A quadcopter stands at the rear on two legs, each attached by hand to the underside of an arm that lies 58.5 mm above the ground. The arm is 18.6 mm wide and 16 high there, its lower edges bevelled 2 mm across and 4 up; along each upper edge runs a ledge 1.2 mm wide, 2 mm below the top, and shoulders 15 mm apart stop the leg from sliding along the arm. One leg may take the whole loaded weight of 27 N in a bad landing, with 9 N sideways at the foot, on rough ground at −20 to 45 °C, and the yearly need is 300.

A leg that goes on by hand can hold itself by springy jaws, so there are no screws. The jaws are 2.8 mm thick with square hooks that reach 0.8 mm over the arm's ledges. A relief cut at their roots makes them 17.4 mm long. Spreading one by 0.8 mm from its tip then takes about 20 N and 21 MPa, which a thumb and ABS can both manage. The arm's bevels spread them as the leg is pushed on.

The leg is 14.6 mm wide, 0.4 less than the space between the shoulders. Its stem tapers from 7.8 mm to 4.6 at the foot, and four 7.6 mm holes lighten it. 9 N sideways gives under 5 MPa at the top hole, and the 27 N of weight less than 1 MPa.

It is printed on its side. The jaws then bend along the layers; printed upright, they would split between them.

The model, in CadQuery:

```python
"""Rear leg. The arm's underside is z = 0, so the ground is at z = -58.5; x runs along the arm."""

import cadquery as cq

STOREY = 27  # height of the hull, whose underside is KEEL above the ground; the arm lies midway up it
KEEL = 53
ARM_W, ARM_H, ARM_CHAMFER = 18.6, 16, 2
ARM_Z = (STOREY - ARM_H) / 2
LEG_W = 14.6
LEG_JAW = 2.8
LEG_PLAY = 0.1
LEG_BARB = 0.8
LEG_LIFT = 0.1
LEG_STEM, LEG_FOOT, LEG_YOKE, LEG_TAPER, LEG_HOLE, LEG_RELIEF = 7.8, 4.6, 6, 21, 7.6, 3.3
LEG_TOE, LEG_SHOULDER, LEG_WAIST = 3.4, 8, 30  # radii
REAR_HOLES = (4, 10, 9.3)


def both_sides(half):
    return half + [(-x, y) for x, y in reversed(half) if x]


height = KEEL + ARM_Z

jaw, knee, hook = ARM_W / 2 + LEG_PLAY, ARM_H - ARM_CHAMFER + LEG_LIFT, ARM_W / 2 - LEG_BARB
half = [(LEG_FOOT / 2, -height), (LEG_STEM / 2, -LEG_TAPER), (jaw + LEG_JAW, -LEG_YOKE), (jaw + LEG_JAW, ARM_H - 0.6), (jaw + LEG_JAW - 1, ARM_H + 0.6), (jaw, ARM_H + 0.6),
        (hook, knee + 0.7), (hook, knee), (jaw, knee), (jaw, -LEG_RELIEF), (jaw - 1.2, -LEG_RELIEF), (jaw - 1.2, 0)]
count, lowest, pitch = REAR_HOLES

part = cq.Workplane("YZ").polyline(both_sides(half)).close().extrude(LEG_W / 2, both=True)
for z, r in ((-LEG_TAPER, LEG_WAIST), (-LEG_YOKE, LEG_SHOULDER)):
    part = part.edges("|X").filter(lambda e: abs(e.Center().z - z) < 0.1).fillet(r)
part = part.faces("<Z").edges("|Y").fillet(LEG_TOE)

holes = (
    cq.Workplane("XZ")
    .pushPoints([(0, lowest + k * pitch - height) for k in range(count)])
    .circle(LEG_HOLE / 2)
    .extrude(ARM_W, both=True)
)

result = part.cut(holes)
```
